- 20,000 a year, for the water valve of a cattle bowl; 5 bar, gritty water.
- Datum: end face of the inlet branch; x toward the animal.
- Branch: smooth bore Ø21.2 to x = −5.3, G 1/2 thread on to −20, then Ø19. Seal: O-ring 17.5 × 2.
- Plastic wall: x 0 to 4, hole Ø24.2, flat seat Ø31. It must be held but not crushed.
- Stem, put in from the rear: Ø7.9 end, guided up to x = 25, tip at x = 29, moving 3 mm inward. Behind x = 17 (valve shut) it is waisted to Ø4.5 for the water. Its rubber washer, Ø11 × 3, seals toward the animal at x = 9.
- Spring Ø10 behind the stem. Its retainer screws in from the rear, M14 × 1 and 7 mm long, with its flange at x = −15.
- Spout: rim at x = 10.5. Its 2 mm front wall, x 17 to 19, snaps on with a Ø12 hole.
- Pass 8 l/min sideways into the spout, at any angle.
- The farmer removes the whole valve from the animal's side with a common tool.

Seat, guide and thread must share one axis, so the housing is turned from brass, with those features cut in one chucking. Bar of 27 mm across flats leaves a hexagon for an ordinary socket.

The shoulder stops on the branch, and the head's rear face lies 4 mm in front of it. The tightening force therefore runs metal to metal, and the wall is only just gripped.

- **Seal:** a groove 18 mm in diameter and 3 mm wide leaves 1.6 mm for the 2 mm O-ring, a 20% squeeze. It is also the thread's run-out.
- **Bore:** one 8 mm hole is both throat and guide, with 0.1 mm play on the stem. Behind it a 13 mm chamber leaves water room round the washer.
- **Outlets:** four 4 mm holes, together 50 mm². At full stroke the stem's end covers the front 1 mm of each, which leaves 40 mm², still more than the 34 mm² that is free round the stem's waist in the bore.
- **Nose:** 13 mm in diameter, tapering to 11 mm so that the spout's 12 mm hole starts easily and snaps into an 11.8 mm groove.

The model, in CadQuery:

```python
"""Valve housing. Its G 1/2 thread draws a shoulder home on the inlet branch, and its head then just grips the plastic wall; one bore is throat and guide.

z runs from the rear end toward the animal: z = 0 here is x = -15 in the brief.
MOUTH_FRONT and HOUSING_X count from another origin, 73 mm behind the branch's end face.
"""

from math import cos, radians, sin, tan
import cadquery as cq

WALL = 4
MOUTH_FRONT = 73
SEAT_BACK = MOUTH_FRONT
SEAT_FRONT = MOUTH_FRONT + WALL
G_D = 20.955
G_CHAMFER = 1.3
LEAD_ANGLE = 30
HOUSING_X, HOUSING_L, THREAD_L, PILOT_D, SHOULDER_D = 58, 40, 10, 21.1, 24
GROOVE_W = 3
GROOVE_D = 18
SHOULDER_Z, HEAD_Z, HEAD_AF, HEAD_H, HEAD_FACE_D = SEAT_BACK - HOUSING_X, SEAT_FRONT - HOUSING_X, 27, 6.5, 26.5
NOSE_Z, NOSE_D, NOSE_TIP_D, NOSE_TAPER, CLIP_Z, CLIP_W, CLIP_D = HEAD_Z + HEAD_H, 13, 11, 3, 31.5, 2.65, 11.8
TAPPED_L, CHAMBER_D, SEAT_Z, SEAT_D, SEAT_C, OUTLET_Z, OUTLET_D = 9, 13, 24, 8, 0.3, 28, 4
RETAINER_D = 14


def revolved(points):
    """A turned shape from its half section (radius, z)."""
    return cq.Workplane("XZ").polyline(points).close().revolve(360, (0, 0, 0), (0, 1, 0))


thread, groove, pilot, shoulder, nose, clip = G_D / 2, GROOVE_D / 2, PILOT_D / 2, SHOULDER_D / 2, NOSE_D / 2, CLIP_D / 2
outside = [(thread - G_CHAMFER, 0), (thread, G_CHAMFER), (thread, THREAD_L), (groove, THREAD_L), (groove, THREAD_L + GROOVE_W), (pilot, THREAD_L + GROOVE_W),
           (pilot, SHOULDER_Z), (shoulder, SHOULDER_Z), (shoulder, NOSE_Z), (nose, NOSE_Z), (nose, CLIP_Z), (clip, CLIP_Z), (clip, CLIP_Z + CLIP_W), (nose, CLIP_Z + CLIP_W),
           (nose, HOUSING_L - NOSE_TAPER), (NOSE_TIP_D / 2, HOUSING_L), (0, HOUSING_L), (0, 0)]
inside = [(0, HOUSING_L), (SEAT_D / 2, HOUSING_L), (SEAT_D / 2, SEAT_Z + SEAT_C), (SEAT_D / 2 + SEAT_C, SEAT_Z), (CHAMBER_D / 2, SEAT_Z),
          (CHAMBER_D / 2, TAPPED_L), (RETAINER_D / 2, TAPPED_L), (RETAINER_D / 2, 0), (0, 0)]
head_r = HEAD_AF / 2 / cos(radians(30))
hexagon = [(head_r * cos(radians(a)), head_r * sin(radians(a))) for a in range(0, 360, 60)]
# the corners are turned off at 30 degrees
turned = [(0, HEAD_Z), (HEAD_FACE_D / 2 + HEAD_H / tan(radians(LEAD_ANGLE)), HEAD_Z), (HEAD_FACE_D / 2, NOSE_Z), (0, NOSE_Z)]

housing = (
    cq.Workplane("XY", origin=(0, 0, HEAD_Z))
    .polyline(hexagon)
    .close()
    .extrude(HEAD_H)
    .intersect(revolved(turned))
    .union(revolved(outside))
    .cut(revolved(inside))
)
for plane in ("YZ", "XZ"):
    outlet = cq.Workplane(plane, origin=(0, 0, OUTLET_Z)).circle(OUTLET_D / 2).extrude((NOSE_D + 1) / 2, both=True)
    housing = housing.cut(outlet)

result = housing
```
